The last gear in a toy car's drive sits on the wheel's own half-shaft, a 2 mm steel rod that can be knurled where you want it. It is also the only thing that stops the shaft from being pulled outward.

Measured outward from the gear's underside, in mm: a 9-tooth pinion, module 0.3, 20°, shifted by +0.6, drives it at 5.60 centres and covers −0.5 to 1.7. Another gear's face is at −0.5. The housing's roof is at 2.2, with a round recess of 4.4 diameter that goes on to a thrust face at 4.2, round the shaft.

Ratio: 28:9. Torque: 12.6 mN m with the motor stalled. Pulling the wheel off by hand loads the shaft with about 12 N outward. Greased. We need 400,000 a year.

Torque and pull both pass through the grip on the shaft, so the bore gets length. A hub of 3.8 mm stands on the gear and fills the recess up to 4.1 mm, just short of the thrust face. When the wheel is pulled, its end bears there.

Acetal suits this: it slides on the thrust face and holds a press fit well. The bore is 1.98 mm, only 1% tight, because the knurl bites and carries the torque. A tighter fit would keep the 0.9 mm hub wall under more stress for life. Both ends of the bore are chamfered, so the shaft enters easily.

The 28 teeth are 1.9 mm wide, which covers the pinion's end, and their shift of −0.6 balances the pinion's. The gear is injection moulded, with its gate in a 0.3 mm groove underneath, so no mark can touch the neighbouring gear.

The model, in build123d:

```python
"""Output gear."""

import math
from build123d import *

MODULE = 0.3
PINION_TEETH = 9
OUTPUT_TEETH = 28
PINION_FORM, WHEEL_FORM = (0.6, 1.5, 0.9), (-0.6, 0.8, 1.6)  # in modules: profile shift, tip over and root under the pitch circle
TOOTH_THINNING = 0.01
GATE_R, GATE_WELL = 2.6, (1.2, 0.3)  # the gears' pin gates lie sunk, off teeth and thrust faces: width and depth of the recess
LAYER = 1.9
GEAR_Z = 6.6
SHAFT_FIT = 1.98
OUTPUT_HUB_D = 3.8
OUTPUT_HUB_TOP = 14.5


def toward(start, length, angle):
    return start[0] + length * math.cos(math.radians(angle)), start[1] + length * math.sin(math.radians(angle))


OUTPUT_Z = GEAR_Z + 2 * LAYER
UP = (Align.CENTER, Align.CENTER, Align.MIN)


def turned(points, x=0.0, y=0.0):
    """A polygon of radius and height, revolved about an upright axis."""
    return Solid.revolve(Face(Wire.make_polygon([(x + r, y, z) for r, z in points])), 360, Axis((x, y, 0), (0, 0, 1)))


def teeth(count):
    """An involute gear's outline, 20 degrees, with a tooth on +x."""
    shift, addendum, dedendum = PINION_FORM if count == PINION_TEETH else WHEEL_FORM
    pitch, pressure = MODULE * count / 2, math.radians(20)
    base, tip, root = pitch * math.cos(pressure), pitch + MODULE * addendum, pitch - MODULE * dedendum
    thick = MODULE * (math.pi / 2 + 2 * shift * math.tan(pressure)) - TOOTH_THINNING

    def half(r):
        roll = math.acos(min(1, base / r))
        return math.degrees(thick / (2 * pitch) + math.tan(pressure) - pressure - math.tan(roll) + roll)

    flank = [max(base, root + 0.05) + (tip - max(base, root + 0.05)) * k for k in (0, 0.4, 1)]
    edges = []
    for k in range(count):
        at = lambda r, angle: toward((0, 0), r, 360 / count * k + angle)
        edges += [Edge.make_line(at(root, -half(flank[0])), at(flank[0], -half(flank[0]))), Edge.make_three_point_arc(*(at(r, -half(r)) for r in flank)),
                  Edge.make_line(at(tip, -half(tip)), at(tip, half(tip))), Edge.make_three_point_arc(*(at(r, half(r)) for r in flank[::-1])),
                  Edge.make_line(at(flank[0], half(flank[0])), at(root, half(flank[0]))), Edge.make_line(at(root, half(flank[0])), at(root, 360 / count - half(flank[0])))]
    return Face(Wire(edges))


def gate_groove():
    """A ring-shaped recess in a wheel's underside."""
    half, depth = GATE_WELL[0] / 2, GATE_WELL[1]
    return turned([(GATE_R - half, 0), (GATE_R + half, 0), (GATE_R + half - 0.15, depth), (GATE_R - half + 0.15, depth)])


with BuildPart() as gear:
    extrude(teeth(OUTPUT_TEETH), LAYER)
    Cylinder(OUTPUT_HUB_D / 2, OUTPUT_HUB_TOP - OUTPUT_Z, align=UP)
    Hole(SHAFT_FIT / 2)
    chamfer(gear.edges().filter_by(GeomType.CIRCLE).group_by(Axis.Z)[-1], 0.2)
    chamfer(gear.edges().filter_by(GeomType.CIRCLE).group_by(Axis.Z)[0].filter_by(lambda edge: edge.is_closed), 0.3)
    add(gate_groove(), mode=Mode.SUBTRACT)

result = gear.part
```
